- Lifts one corner of a 25 g toy quadcopter; turns clockwise seen from above.
- Thrust: 6.3 g at hover, at about 24,000 rpm; about 13 g at 35,000 rpm.
- The motor gives 0.3 mN m continuously and 0.6 at peak.
- Shaft: plain, Ø0.8, tip at z 24.7 above the ground. The motor pod below it ends at z 21.2.
- Room: guard struts stand 23.4 mm from the axis at z 23.5 and lean outward above. The body reaches z 20.4 under the blade tips. The next rotor's axis is 51 mm away.
- Pushed on and pulled off by hand, without glue.
- Hits walls, furniture and now and then a finger.
- Quantity: 400,000 a year.

Blades that strike furniture should bend before they chip, so the propeller is moulded in PA6. At 39 mm it clears the struts by 3.9 and the next propeller of its size by 12.

Two blades twist from 30° near the hub to 12° at the tip, which keeps the pitch at 22 to 26 mm over most of the span. The chord is widest, 5.8, at 11 mm radius. The sections are flat below and arched above, with edges 0.3 thick that give the mould a land to part on and leave no knife edge. At 35,000 rpm a blade of some 0.06 g pulls with about 8 N, roughly 4 MPa at its root.

The hub is 3.5 across and sits 0.4 above the pod. Its blind bore has three flats, 0.05 tighter than the shaft, with clear corners between them. The flats give way into the corners, so a hand can press the hub on.

The part in CadQuery (millimetres):

```python
"""Propeller CW."""

import math
import cadquery as cq

MOTOR_TOP = 20.4
SHAFT_D, SHAFT_OUT = 0.8, 4.3
CRUSH_RIBS = 3
LEAD_IN = 0.3
PROP_D, BLADE_Z, BLADE_LAND = 39, 23.9, 0.3
HUB_R, HUB_Z, HUB_TOP = 1.75, 21.6, 25.6
HUB_BORE, HUB_FLATS, HUB_BORE_TOP = SHAFT_D + 0.04, SHAFT_D - 0.05, MOTOR_TOP + SHAFT_OUT  # three flats crush on the motor's 0.8 shaft
BLADE = [(0.8, 2.4, 32, 1), (4, 4.4, 30, 0.9), (7.5, 5.6, 25, 0.8), (11, 5.8, 19, 0.8), (14.5, 5.2, 15, 0.7), (17.5, 4, 13, 0.7), (PROP_D / 2, 1.8, 12, 0.6)]


def blade_section(radius, chord, angle, thickness):
    """The blade's outline at that radius along +x, flat below and arched above."""
    y, z = chord / 2 * math.cos(math.radians(angle)), chord / 2 * math.sin(math.radians(angle))
    land = BLADE_LAND / 2
    return (
        cq.Workplane("YZ", origin=(radius, 0, 0))
        .moveTo(y, BLADE_Z - z + land)
        .lineTo(y, BLADE_Z - z - land)
        .lineTo(-y, BLADE_Z + z - land)
        .lineTo(-y, BLADE_Z + z + land)
        .threePointArc((0, BLADE_Z + thickness - land), (y, BLADE_Z - z + land))
        .wire()
        .val()
    )


def hub_bore():
    """A blind bore with three flats, which give way into the clear corners between them."""
    depth = HUB_BORE_TOP - HUB_Z
    flats = (
        cq.Workplane("XY", origin=(0, 0, HUB_Z))
        .polygon(CRUSH_RIBS, HUB_FLATS / math.cos(math.pi / CRUSH_RIBS))
        .extrude(depth)
    )
    lead_in = (
        cq.Workplane("XZ")
        .polyline([(0, HUB_Z), (HUB_BORE / 2 + 0.2, HUB_Z), (HUB_FLATS / 2 - 0.05, HUB_Z + LEAD_IN + 0.1), (0, HUB_Z + LEAD_IN + 0.1)])
        .close()
        .revolve(360, (0, 0), (0, 1))
    )
    return (
        cq.Workplane("XY", origin=(0, 0, HUB_Z))
        .circle(HUB_BORE / 2)
        .extrude(depth)
        .intersect(flats)
        .union(lead_in)
    )


def make_propeller_cw():
    """Two twisted blades, flat below and arched above, which lift when they turn clockwise seen from above."""
    blade = cq.Workplane(obj=cq.Solid.makeLoft([blade_section(*section) for section in BLADE]))
    hub = (
        cq.Workplane("XZ")
        .moveTo(0, HUB_TOP)
        .lineTo(0.6, HUB_TOP)
        .tangentArcPoint((HUB_R, HUB_TOP - 0.5), relative=False)
        .lineTo(HUB_R, HUB_Z + 0.9)
        .lineTo(HUB_R - 0.4, HUB_Z)
        .lineTo(0, HUB_Z)
        .close()
        .revolve(360, (0, 0), (0, 1))
    )
    return (
        hub.union(blade)
        .union(blade.rotate((0, 0, 0), (0, 0, 1), 180))
        .cut(hub_bore())
    )


result = make_propeller_cw()
```
